A window handle's fixing screws have to be hidden, yet reached without a tool for the cover itself. Design that cover. Heights are above the sash.

- The base is 69.6 x 32.6 mm with round ends at height 8.4. From there a step of 66.6 x 29.6 mm, drafted 1.5°, rises to 10.
- A steel sleeve, 20 mm outside, stands in the middle and is smooth up to 14.0.
- The lever's neck passes above at 13.7.
- A coil spring round the sleeve, 22.8 mm outside and 20.6 inside, presses the cover down with 4 N, and 6 N when lifted.
- Screw heads of 9.3 mm lie flush at 10, 21.5 mm either side of the middle, along the base.
- When down it must not turn; lifted, it should bare both screws.
- Brown, indoors, handled by fingers. 200,000 a year.

Lift and swivel needs no catch. The top lies at height 11.5, so the neck allows 2.2 mm of lift. The step is 1.6 mm high, and the skirt clears it by 0.6 mm. Turned a quarter, the cover reaches 16.3 mm along the base, and the screw heads start at 21.5 - 4.65 = 16.85 mm, so both are bare.

It is moulded in ABS with the colour in the resin, which saves painting. The walls are nearly even, 1.3 mm on top and 1.2 mm in the skirt, with 1.5° of draft and one straight pull. The outside continues the base's edge, and the top edge is rounded to 2 mm for the fingers.

The skirt has 0.3 mm of play a side on the step. A 20.4 mm hole guides the cover on the sleeve, and a seat of 23.5 mm, 0.3 mm deep, centres the spring.

CAD program (FreeCAD, mm):

```python
"""Cover. z = 0 is the skirt's lower edge, 8.4 mm above the sash."""

from math import radians, tan
import FreeCAD as App
import Part
from FreeCAD import Vector

DRAFT = 1.5
BASE_L = 70
BASE_W = 33
SEAM_Z = 8.4
COVER_TOP = 11.5
COVER_R = 2
COVER_T = 1.3
COVER_SKIRT = 1.2
COVER_SEAT = 0.3
SLEEVE_D = 20
RECESS_D = 23.5


def lean(height, angle):
    return height * tan(radians(angle))


def drafted_slot(inset, height, radius):
    """Slot along Y, narrowing upwards, with its top edge rounded."""
    y = (BASE_L - BASE_W) / 2
    r1 = (BASE_W - inset) / 2
    r2 = r1 - lean(height, DRAFT)
    section = Part.makePolygon([
        Vector(-r1, -y, 0),
        Vector(r1, -y, 0),
        Vector(r2, -y, height),
        Vector(-r2, -y, height),
        Vector(-r1, -y, 0),
    ])
    middle = Part.Face(section).extrude(Vector(0, 2 * y, 0))
    end = Part.makeCone(r1, r2, height, Vector(0, y, 0), Vector(0, 0, 1), 180)
    other_end = end.rotated(Vector(0, 0, 0), Vector(0, 0, 1), 180)
    slot = middle.fuse([end, other_end]).removeSplitter()
    top_edges = [e for e in slot.Edges if e.BoundBox.ZMin > height - 0.001]
    return slot.makeFillet(radius, top_edges)


# Lifts off the base's step and swivels to bare the screws
inset = 2 * lean(SEAM_Z, DRAFT)
height = COVER_TOP - SEAM_Z
cover = drafted_slot(inset, height, COVER_R)

inset += 2 * COVER_SKIRT
depth = COVER_TOP - COVER_T - SEAM_Z
pocket = drafted_slot(inset, depth, 0.6)

# runs on the steel sleeve, and centres the spring
bore = Part.makeCylinder((SLEEVE_D + 0.4) / 2, height + 2, Vector(0, 0, -1))
recess = Part.makeCylinder(RECESS_D / 2, COVER_SEAT + 1, Vector(0, 0, height - COVER_SEAT))

result = cover.cut(pocket).cut(bore.fuse(recess)).removeSplitter()
Part.show(result)
```
